A stacker's mast carriage rolls along two leg channels, and something must end its travel at the open ends. We need one stop in each channel, 600 a year.

Take the rail's open end and the inner face of its web as datums. The channel is 124 mm high inside and 29 mm deep, and its web is 16 mm thick. The last roller, 123 mm in diameter, must halt with its centre 94 mm from the rail's end. A rubber pad, 80 high, 20 wide and 10 thick, is bonded to the stop and meets the roller at mid height. The fork frame, shifted fully aside, passes 34 mm from the web.

The reach drive can push with 8 kN, and one stop may take it all. The carriage is rolled in through the same open end, so the stop goes in afterwards and must come out again for service.

Roller and pad leave 22.5 mm to the rail's end, so the stop is a block 22 mm long, sawn from 80 x 30 flat bar in S355. It is 80 mm high, to back the whole pad, and stands 26 mm off the web. That keeps it inside the channel's mouth and 8 mm clear of the shifted fork frame.

It has to be removable, so two M8 countersunk screws, 44 mm apart, hold it to the web; their heads lie flush, out of the fork frame's way.

With 8 kN on one stop the screws see 110 MPa in shear (8,000 N on 2 x 36.6 mm²). The push acts 13 mm off the web and tries to tip the block over its 11 mm half length, which adds about 4.7 kN of tension in each screw. Both are modest for M8. Flat bar is stocked 25 or 30 mm thick, not 26, so one face is milled down by 4 mm. Sawing, that one cut, drilling and countersinking are all the machining there is.

The model, in CadQuery:

```python
"""Reach stop. The origin is the middle of its face on the web, 11.5 mm in from the rail's open end; x runs along the rail, y along the stop's height and z off the web."""

import cadquery as cq

SIDES = (-1, 1)  # one screw on each side of the middle
CLEAR = {3: 3.4, 4: 4.5, 5: 5.5, 6: 6.6, 8: 9, 10: 11, 12: 13.5, 16: 17.5}  # clearance holes; a hole at a screw's own size is tapped
STOP_L = 22
STOP_W = 80
STOP_H = 26
STOP_PITCH = 44


def sunk_holes(size, spots, on):
    """Holes for ISO 10642 countersunk screws, in the face that lies on the plane."""
    return on.pushPoints(spots).cskHole(CLEAR[size], 2 * (1.12 * size + 0.1), 90)


stop = cq.Workplane("XY").box(STOP_L, STOP_W, STOP_H, centered=(True, True, False))
stop = sunk_holes(8, [(0, s * STOP_PITCH / 2) for s in SIDES], stop.faces(">Z").workplane())

result = stop
```
